One washer is wanted for two places on a slope mower, each under the head of an M12 screw (18 mm across flats).
- Once per machine, under the steering kingpin: it presses on the end of a sleeve, 45 mm outside and 35 mm in the bore, with edges broken by 0.5 mm. The kingpin itself ends 3 mm deeper, so the washer bridges the bore. The screw is tightened to 10 kN here.
- Three times per machine, under a mower blade: it clamps the 4 mm blade against a spindle face 48 mm across.
- Wet grass and grit reach both places.
- 4,000 a year in all.

The kingpin sets the thickness. Between the screw's head and the edge of the sleeve's bore, the washer has 9 mm without support and could turn into a dish. At 5 mm of S235 a full plastic hinge carries 235 x 5² / 4 = 1,470 N mm per mm. Over the ring's width of 18.25 mm it dishes at 2π x 1,470 x 18.25 / 9 = 19 kN, nearly twice the 10 kN. At 4 mm only 12 kN would remain.

The blade sets the diameter. At 50 mm the washer covers the whole spindle face and backs the blade out to its edge. The grip itself lies round the screw: through 5 mm of steel the pull spreads at about 45° from the head's 18 mm to some 28 mm, and little of it reaches the rim. On the blade the washer lies flat and doesn't bend.

It is laser cut from plate, with a 13.5 mm clearance hole, and zinc plated against wet grass.

CAD program (build123d, mm):

```python
"""End washer."""

import math
from build123d import *

CLEAR = {3: 3.4, 4: 4.5, 5: 5.5, 6: 6.6, 8: 9, 10: 11, 12: 13.5, 16: 17.5}  # clearance holes, ISO 273


def sin(angle):
    return math.sin(math.radians(angle))


def tan(angle):
    return math.tan(math.radians(angle))


def rect(u0, u1, v0, v1, r=0):
    return [(u0, v0, r), (u1, v0, r), (u1, v1, r), (u0, v1, r)]


def track(points, closed=True):
    """Lines through corners (a Vector and a radius each), with an arc at every corner that has a radius."""
    edges, ends = [], []
    for k, (p, r) in enumerate(points):
        if not r or not closed and k in (0, len(points) - 1):
            ends.append((p, p, None))
            continue
        back, on = ((points[j % len(points)][0] - p).normalized() for j in (k - 1, k + 1))
        half = back.get_angle(on) / 2
        a, b = p + back * (r / tan(half)), p + on * (r / tan(half))
        ends.append((a, b, Edge.make_three_point_arc(a, p + (back + on).normalized() * (r / sin(half) - r), b)))
    for k, (_, b, arc) in enumerate(ends):
        edges += [arc] if arc else []
        if (closed or k < len(ends) - 1) and (ends[(k + 1) % len(ends)][0] - b).length > 1e-5:
            edges.append(Edge.make_line(b, ends[(k + 1) % len(ends)][0]))
    return Wire(edges)


def turning(points):
    """1 for an outline that runs anticlockwise, else -1."""
    return math.copysign(1, sum(a[0] * b[1] - a[1] * b[0] for a, b in zip(points, [*points[1:], points[0]])))


def sketch(points):
    """The face inside corners (u, v) or (u, v, radius)."""
    return Face(track([(Vector(*p[:2]), p[2] if len(p) > 2 else 0) for p in points[::int(turning(points))]]))


FRONT = Plane.XZ


def turned(profile, mode=Mode.ADD, axis=Axis.Z):
    """Feature: a profile of (radius, height) revolved about z."""
    revolve(FRONT * sketch(profile), axis, mode=mode)


bore = CLEAR[12]
d = 50
length = 5

with BuildPart() as p:
    turned(rect(bore / 2, d / 2, 0, length))

result = p.part
```
